This is the spinning top plate of a helicopter swashplate. It moves three pitch links, and a scissor drives it round at 522 rpm while it tilts.

It lies on a ring of 204 mm outside diameter with six M6 threads on a 190 mm circle, at 30°, 90° and so on. Flush in that ring sits the outer ring of a bearing, 176 mm outside and about 167 inside, which this plate must hold down. A part of 156 mm diameter that doesn't spin stands up through the middle.

All four rods end in balls 22 mm wide, bored for M10 screws whose axes lie across the radius. Their centres are 11 mm above the ring's face: the links at 0°, 120° and 240°, 144 mm out, and the scissor at 60°, 128 mm out. Each link can load its ball with 2.2 kN up or down. 60 are needed yearly.

A flat shape with arms is quickest to mill from plate, and 7075 keeps the spinning mass low.

The plate is 22 mm thick, which puts the screws, at half its height, just 11 mm above the ring. Its 170 mm bore covers the bearing's outer ring by 3 mm and stays off the inner one, with 7 mm of room round the part in the middle.

Each arm is 18 mm wide and stands to one side of its radius, with its face 11 mm off. A ball 22 mm wide then lies exactly on the radius, and its screw goes into an M10 thread through the arm's full width. One arm per ball is simpler than a fork.

At the root a link's 2.2 kN acts on a lever of about 44 mm. On an 18 × 22 mm section that is 67 MPa in bending, and the twist from the 20 mm offset adds about 28 MPa of shear, which makes about 80 MPa together. The load can reverse at every turn, so fatigue sets the limit: smooth 7075-T6 bears about 160 MPa for 500 million reversals, twice as much. Fillets of 7 mm ease the load into the ring.

The part in CadQuery (millimetres):

```python
"""Turning star. It lies on the ring's face at z = -1, so the balls' centres are at z = 10."""

import math
import cadquery as cq

CLEAR = {3: 3.4, 4: 4.5, 5: 5.5, 6: 6.6, 8: 9, 10: 11, 12: 13.5, 14: 15.5, 16: 17.5}
SEAT_H = 14
SWASH_BEARING = (150, 176, 13)
RACE_TOP = SWASH_BEARING[2] - SEAT_H
TURNING_PCD = 190
TURNING_OUT, TURNING_IN = 204, 170
STAR_T = 22
ARM_W = 18
TURNING_EYE_Z = RACE_TOP + STAR_T / 2
LINK_R, SCISSOR_R = 144, 128
BALL_W = 22


def star_arms(radius):
    """Angle and radius of each ball that a star carries: three links and a scissor."""
    return [(0, radius), (120, radius), (240, radius), (60, SCISSOR_R)]


def star_arm(r, z):
    """An arm along x, with the hole for its ball."""
    ball_hole = cq.Workplane("XZ", origin=(r, BALL_W / 2, z)).circle(10 / 2).extrude(-ARM_W)
    return (
        cq.Workplane("XY", origin=(52, BALL_W / 2, z - STAR_T / 2))
        .box(r - 40, ARM_W, STAR_T, centered=False)
        .edges("|Z")
        .fillet(3)
        .cut(ball_hole)
    )


def star(radius, outside, bore, z, pcd):
    piece = cq.Workplane("XY", origin=(0, 0, z - STAR_T / 2)).circle(outside / 2).extrude(STAR_T)
    for angle, r in star_arms(radius):
        piece = piece.union(star_arm(r, z).rotate((0, 0, 0), (0, 0, 1), angle))

    def in_corner(edge):
        c = edge.Center()
        return abs(math.hypot(c.x, c.y) - outside / 2) < 0.01 and abs(c.y) > 1

    return (
        piece.edges("|Z")
        .filter(in_corner)
        .fillet(7)
        .faces(">Z")
        .workplane(origin=(0, 0, 0))
        .hole(bore)
        .polarArray(pcd / 2, 30, 360, 6)
        .hole(CLEAR[6])
    )


result = star(LINK_R, TURNING_OUT, TURNING_IN, TURNING_EYE_Z, TURNING_PCD)
```
